Sixty thousand of these are needed a year: pistons that slide in an 18 mm bore and turn a pinion of module 1, 17 teeth and 20°, whose axis crosses 14.25 mm from the bore's. Two of them, alike, work on opposite sides of each pinion and move opposite ways. The stroke is 26.7 mm, half to each side of the pinion, for 5 million cycles, and 10 bar on either end gives 254 N. Each end needs a lip seal, 18 x 12 x 2.55 mm, and a guide of 1 x 2.5 mm tape. At full stroke one end meets a steel stop 44.35 mm from the pinion's axis with 509 N; the other carries a ring magnet, 15 x 10 x 2 mm, on a sleeve with a 9.8 mm pilot and an M3 x 8 screw. The piston must be held at a known angle from the stop end while the pinion goes in.

Teeth that run for millions of cycles call for hardened steel, and 420 also resists rust. It is turned from bar at 17.4 mm, which keeps it off the bore; the teeth are cut on a milled flat and induction hardened.

The stop face lies 31 mm from the middle, since 13.35 + 31 = 44.35. Thirteen gaps make 41 mm of rack, enough for the stroke and the teeth in mesh. The flat runs out into both guide grooves, clear of the pinion's tips.

The guides sit 48 mm apart, outside the rack, to resist its tipping. The seal grooves lie beyond them. At the stop end a 15 mm lip lets the seal be stretched on, and a flat on that lip, in line with the rack, gives the angle. The other end has no lip: the seal slides on and the magnet shuts it in. A 9.9 mm recess centres the magnet's sleeve.

The model, in FreeCAD:

```python
"""Rack piston. The teeth point to -x; the face at +z meets the stop, the end at -z carries the magnet."""

import math

import FreeCAD as App
import Part
from FreeCAD import Vector

LEAD_IN = 0.3
BORE_PITCH = 28.5  # between the two pistons' bores, with the pinion's axis midway
PLATE_M = 3
MODULE = 1
TEETH = 17
PRESSURE_ANGLE = 20
RACK_GAPS = 13
PITCH_R = MODULE * TEETH / 2
RACK_PITCH = math.pi * MODULE
RACK_LINE = BORE_PITCH / 2 - PITCH_R
RACK_OFFSET = -RACK_PITCH / 4  # with an odd pinion, this lets one piston serve both bores
PISTON_D, PISTON_LIP_D, PISTON_FACE = 17.4, 15, 31
GUIDE_AT, GUIDE_GROOVE_W, GUIDE_ROOT_D = 22.8, 2.65, 15.92
RACK_END = GUIDE_AT  # the flat runs out into both guide grooves, clear of the pinion's tips
SEAL_AT, SEAL_GROOVE_W, SEAL_ROOT_D = 26.3, 3, 12
SEAL_END = SEAL_AT + SEAL_GROOVE_W
KEEPER_D = 9.8
KEEPER_PILOT_L = 0.6
KEEPER_SEAT_D = KEEPER_D + 0.1
KEEPER_M, KEEPER_THREAD_L, KEEPER_DRILL_L = PLATE_M, 5.5, 6.5  # for the magnet's M3 x 8 screw
PITCH = {3: 0.5, 4: 0.7, 5: 0.8, 6: 1, 10: 1.5}


def half_section(*points):
    """The face that is revolved, as (radius, height) corners."""
    corners = [Vector(r, 0, z) for r, z in points]
    return Part.Face(Part.makePolygon(corners + corners[:1]))


lean = math.tan(math.radians(PRESSURE_ANGLE))
mouth, floor = RACK_PITCH / 4 + MODULE * lean, RACK_PITCH / 4 - 1.25 * MODULE * lean
guide_end = GUIDE_AT + GUIDE_GROOVE_W

grooves = [
    (PISTON_D / 2, GUIDE_AT), (GUIDE_ROOT_D / 2, GUIDE_AT), (GUIDE_ROOT_D / 2, guide_end),
    (PISTON_D / 2, guide_end), (PISTON_D / 2, SEAL_AT), (SEAL_ROOT_D / 2, SEAL_AT)]
piston = half_section(
    (0, -SEAL_END), (SEAL_ROOT_D / 2 - LEAD_IN, -SEAL_END), (SEAL_ROOT_D / 2, -SEAL_END + LEAD_IN),
    *[(r, -z) for r, z in reversed(grooves)],
    *grooves,
    (SEAL_ROOT_D / 2, SEAL_END), (PISTON_LIP_D / 2, SEAL_END), (PISTON_LIP_D / 2, PISTON_FACE - LEAD_IN),
    (PISTON_LIP_D / 2 - LEAD_IN, PISTON_FACE), (0, PISTON_FACE),
).revolve(Vector(0, 0, 0), Vector(0, 0, 1), 360)

for radius, depth in (
    (KEEPER_SEAT_D / 2, KEEPER_PILOT_L),
    (KEEPER_M / 2, KEEPER_PILOT_L + KEEPER_THREAD_L),
    ((KEEPER_M - PITCH[KEEPER_M]) / 2, KEEPER_PILOT_L + KEEPER_DRILL_L),
):
    piston = piston.cut(Part.makeCylinder(radius, depth, Vector(0, 0, -SEAL_END)))

# The rack's flat, and one in line with it on the lip, by which the piston is clocked while the pinion goes in
flat_x = -RACK_LINE - MODULE
for bottom, top in ((-RACK_END, RACK_END), (SEAL_END, PISTON_FACE)):
    piston = piston.cut(Part.makeBox(
        PISTON_D, PISTON_D, top - bottom, Vector(flat_x - PISTON_D, -PISTON_D / 2, bottom)))

gaps = []
for i in range(RACK_GAPS):
    z = RACK_OFFSET + (i - (RACK_GAPS - 1) / 2) * RACK_PITCH
    corners = [
        Vector(-RACK_LINE + x, -PISTON_D, z + h)
        for x, h in ((-MODULE, mouth), (-MODULE, -mouth), (1.25 * MODULE, -floor), (1.25 * MODULE, floor))]
    gap = Part.Face(Part.makePolygon(corners + corners[:1]))
    gaps.append(gap.extrude(Vector(0, 2 * PISTON_D, 0)))
piston = piston.cut(gaps)

result = piston
Part.show(result)
```
